- A safety scanner looks out through a slot in a robot's nose. This part closes the slot against dust and fingers and lets the infrared beam through.
- Datum: the nose's outer tip, at the slot's mid-height.
- Nose: 2 mm steel skin in two flat facets, each swept back 15°. The slot is 37 mm high and runs 260 mm along each facet, unbroken round the tip.
- Scanner: axis 56 mm behind the tip, sweep 185°. The corners of its case come within 5.5 mm of the skin's inner face.
- The strip of skin under the slot is loose in the middle and needs tying to the skin above.
- Range: 5 m bare; 2 m is needed ahead.
- Temperature changes by 20 K.
- Quantity: 50 a year.

A joint at the tip would stand in the middle of the beam, so the pane is one piece, bent 30° to an inside radius of 40 mm. Polycarbonate survives knocks at floor level, and a black grade that passes infrared hides the scanner. A flat blank with one bend needs no mould; it is milled, as polycarbonate chars under a laser.

At 2 mm thick, on 1 mm foam tape, it leaves 2.5 mm to the scanner's case. It laps the slot by 10 mm above, below and at each end, which makes it 57 mm high with legs of 270 mm. The laps above and below take the tape, and so tie the loose strip to the skin above. That alone leaves gaps for dust: 1 mm behind each end lap, and 2.5 mm at the tip, where the round bend stands back from the skin's sharp corner. So tape also runs down both end laps, 38 mm long and 9 mm wide, and soft foam 3 mm thick, 40 mm long and 9 mm high, fills the tip above and below the slot.

Over 20 K each leg grows 270 x 53 x 10⁻⁶ x 20 = 0.3 mm more than the steel. The soft tape takes that; screws would strain the pane. At the ends of the sweep the beam crosses at a grazing angle and loses most of its strength, so the range there must be tested.

A safety scanner is approved with its own window only. A second pane weakens and reflects the beam over the whole sweep, and the scanner does not watch it for dirt and scratches, so a person may go unseen. This pane must not be fitted unless the scanner's maker approves it for this scanner. Without that the slot stays open, and the need to shut out dust and fingers is missed. No shape of this part cures that, so the lead engineer must choose: obtain the maker's approval, or accept the open slot.

With an open slot, a sheet-metal box round the scanner, open only to the slot and clear of the beam, must keep dust and fingers from the rest of the robot. It is asked of the designer of the scanner's hanger: 520 mm wide, 108 mm high under the castor plate, which is its lid, and reaching back to 60 mm behind the scanner's axis. At the box's ends the edge of the sweep lies 260 x tan 2.5° = 11 mm behind that axis, and the end walls begin more than 15 mm behind it. Soft foam 6 mm thick closes the 5 mm that box and plate stand back from the skin. Two steel angles 30 x 30 x 3 mm on the box's floor, 80 mm either side of the tip, tie the loose strip to the chassis; the nose cover's designer is asked for a 5.5 mm screw hole at each. The program draws the pane alone.

The part in FreeCAD (millimetres):

```python
"""Scanner window. Gloss black polycarbonate that passes infrared. It is one piece round the tip, so that no seam stands in the beam; the origin is where its outer faces would meet, 3.1 mm behind the nose's outer tip. x runs along one leg, and z into the robot."""

import math
import FreeCAD as App
import Part
from FreeCAD import Vector


def sin(angle):
    return math.sin(math.radians(angle))


def cos(angle):
    return math.cos(math.radians(angle))


def tan(angle):
    return math.tan(math.radians(angle))


NOSE_ANGLE = 15
SCANNER = (80, 80, 95)
SCANNER_BASE = 52
SCANNER_CAP = 10
SCANNER_SEAT = 57
SLOT_PLAY = 2
NOSE_SLOT_LENGTH = 260
SLOT_LOW, SLOT_HIGH = SCANNER_SEAT + SCANNER_BASE - SLOT_PLAY, SCANNER_SEAT + SCANNER[2] - SCANNER_CAP + SLOT_PLAY
PANE_T = 2
PANE_R = 40
PANE_LAP = 10  # takes 1 mm foam tape above, below and at both ends; soft foam fills the tip

root, end, half = (PANE_R + PANE_T) * tan(NOSE_ANGLE), NOSE_SLOT_LENGTH + PANE_LAP, (SLOT_HIGH - SLOT_LOW) / 2 + PANE_LAP


def on_bend(radius, angle):
    """The point of the bend at this radius, at an angle from the leg along x."""
    return Vector(root - radius * sin(angle), -half, PANE_R + PANE_T - radius * cos(angle))


leg = Vector(-cos(2 * NOSE_ANGLE), 0, sin(2 * NOSE_ANGLE)) * (end - root)
outer = [on_bend(PANE_R + PANE_T, angle) for angle in (0, NOSE_ANGLE, 2 * NOSE_ANGLE)]
inner = [on_bend(PANE_R, angle) for angle in (0, NOSE_ANGLE, 2 * NOSE_ANGLE)]
outer_end, inner_end = Vector(end, -half, 0), Vector(end, -half, PANE_T)

# To be fitted only if the scanner's maker approves it for this scanner
profile = Part.Wire([
    Part.LineSegment(outer_end, outer[0]).toShape(),
    Part.Arc(*outer).toShape(),
    Part.LineSegment(outer[2], outer[2] + leg).toShape(),
    Part.LineSegment(outer[2] + leg, inner[2] + leg).toShape(),
    Part.LineSegment(inner[2] + leg, inner[2]).toShape(),
    Part.Arc(inner[2], inner[1], inner[0]).toShape(),
    Part.LineSegment(inner[0], inner_end).toShape(),
    Part.LineSegment(inner_end, outer_end).toShape(),
])
pane = Part.Face(profile).extrude(Vector(0, 2 * half, 0))

result = pane
Part.show(result)
```
